This conductor joins a 480 V supply cable to a transformer coil. The datum is the underside of an insulating board, midway between two M6 bolts 20 mm apart, left to right.

- The coil's lead comes from behind, ends about 29 mm behind the datum and can be set to your height; it is welded on and carries 78 A. On one of the three, a flat link 20 mm wide takes its place, 22 to 42 mm behind the datum.
- An M8 lug on a second cable, also 78 A, joins from below, 27 mm in front.
- The supply cable brings 135 A on a lug with two 14.3 mm holes at 44.45 mm, one above the other, facing front.
- An insulating rail lies 394 mm below, with two M6 bolts 20 mm apart, 9 mm in front. It can take the cable's pull.
- Coil tops are 22 mm below the datum. Air above them reaches 90 °C; in front of the coils it rises from the floor at about 40 °C.
- The supply lug must stay under 90 °C.
- The front cover is 117 mm in front; similar conductors stand every 100 mm. Keep 25 mm clear of both.

Make 6,000 a year.

The lug can't live at board height, where the air alone may reach 90 °C. So the bar runs forward under the board, turns down and carries its pad into the cool air in front of the coils. The pad holes lie 236 and 280 mm below the board.

It is one piece of 40 x 6 mm aluminium 6101-T63, bent from flat bar, drilled and tinned. The rear 25 mm stays free of tin, which would make the weld there crack. Bends have a 9 mm radius, 1.5 times the thickness, to avoid cracking. At 135 A the full section carries 0.6 A/mm², so the bar makes little heat itself. Some 300 mm of it lies between the coil's lead and the upper pad hole, and sheds heat on the way.

Below the pad the bar leans back 10° and ends in a foot on the rail. That length carries no current; it takes the cable's pull and acts as a cooling fin. The pad holes are 14.5 mm, and a 9 mm hole takes the second cable's lug. Neighbouring bars keep 60 mm apart.

The model, in build123d:

```python
"""HV terminal. With a hole for the tap jumper."""

from math import radians, tan
from build123d import *

CLEAR = {6: 6.6, 8: 9, 10: 11, 12: 13.5}  # ISO 273, medium
NEMA_HOLE, NEMA_PITCH, NEMA_END = 14.5, 44.45, 16  # NEMA CC 1 two-hole pad; its 9/16 in holes take the next stock drill
FOOT_H = 76
PAN_T = 2
FLOOR_Z = FOOT_H + PAN_T
PAD_T = 10
MOUNT_SQUEEZE = 1
LEG_W = 90
WINDOW_H = 440
CORE_H = WINDOW_H + 2 * LEG_W
CLAMP_H = 100
CLAMP_GRIP = 70  # how much of the yoke's height a clamp covers
PAD_TOP = FLOOR_Z + PAD_T - MOUNT_SQUEEZE
LOWER_CLAMP_Z = PAD_TOP + CLAMP_H / 2
CORE_Z = LOWER_CLAMP_Z + CLAMP_H / 2 - CLAMP_GRIP
MID_Z = CORE_Z + CORE_H / 2
LAYER_TURNS = (32, 32, 32, 30)  # HV, with a duct after the second layer
TURN_PITCH = 12
LAYER_PITCHES = [turns + 1 for turns in LAYER_TURNS]  # a helix takes one pitch more than its turns
WINDING_H, PACKING_H = LAYER_PITCHES[0] * TURN_PITCH, TURN_PITCH
COIL_H = WINDING_H + 2 * PACKING_H
COIL_Z, COIL_TOP = MID_Z - COIL_H / 2, MID_Z + COIL_H / 2
BAR_W, BAR_T, BAR_R = 40, 6, 9  # flat conductor and its bend radius
LEAD_GAP = 10  # between a coil's end and the lead that crosses it
TAIL_Y = -146
PAD_Y, JUMPER_Y = -242, -215  # its hanging pad, and the jumper's hole
TERMINAL_H = 290
STAY_LEAN, STAY_Y = 10, -197  # below the pad the bar leans back, to these bolts in the rail
BOARD_Y, TERMINAL_BOLTS = -188, 20  # the row of the terminals' bolts
BOARD_T = 12
NEUTRAL_Y = -205
RAIL_SPACER_H = 40  # between the neutral bar and the rail above it
TERMINAL_Z = COIL_TOP + LEAD_GAP + BAR_T
NEUTRAL_Z = COIL_Z - LEAD_GAP
RAIL_Z = NEUTRAL_Z + BAR_T + RAIL_SPACER_H
STAY_Z = RAIL_Z + BOARD_T


def bent(plane, middle, thickness, radius=None):
    """The section of a strip that is bent along its middle line."""
    with BuildSketch(plane) as section:
        with BuildLine():
            FilletPolyline(*middle, radius=(radius or thickness) + thickness / 2)
        trace(line_width=thickness)
    return section.sketch


def terminal_line():
    """A terminal's middle line as (y, z): from its tail to the lower end of its pad, then back and down to the rail."""
    y, high, low = PAD_Y - BOARD_Y + BAR_T / 2, BAR_T / 2, STAY_Z + BAR_T / 2 - TERMINAL_Z
    heel = y - (TERMINAL_H + low) * tan(radians(STAY_LEAN))
    return [(TAIL_Y - BOARD_Y, high), (y, high), (y, -TERMINAL_H), (heel, low), (NEUTRAL_Y + BAR_W / 2 - BOARD_Y, low)]


def terminal():
    """Lies under the board and turns down in front of it to a NEMA two-hole pad, below the coils' exhaust; its length sheds the winding's heat before the pad.
    The stay below carries no current: it takes the cable's pull, and cools the pad in the air from the floor. The origin is on the bar's underside, midway between its two bolts in the board and 6 below the board's underside; the front is toward -y."""
    with BuildPart() as bar:
        extrude(bent(Plane.YZ, terminal_line(), BAR_T, BAR_R), BAR_W / 2, both=True)
        with Locations((0, 0, 0), (0, STAY_Y - BOARD_Y, STAY_Z - TERMINAL_Z)), GridLocations(TERMINAL_BOLTS, 0, 2, 1):
            Hole(CLEAR[6] / 2, BAR_T)
        with Locations(Plane.XZ), Locations((0, NEMA_END - TERMINAL_H), (0, NEMA_END + NEMA_PITCH - TERMINAL_H)):
            Hole(NEMA_HOLE / 2)
    return bar.part


with BuildPart() as bar:
    add(terminal())
    with Locations((0, JUMPER_Y - BOARD_Y)):
        Hole(CLEAR[8] / 2, BAR_T)

result = bar.part
```
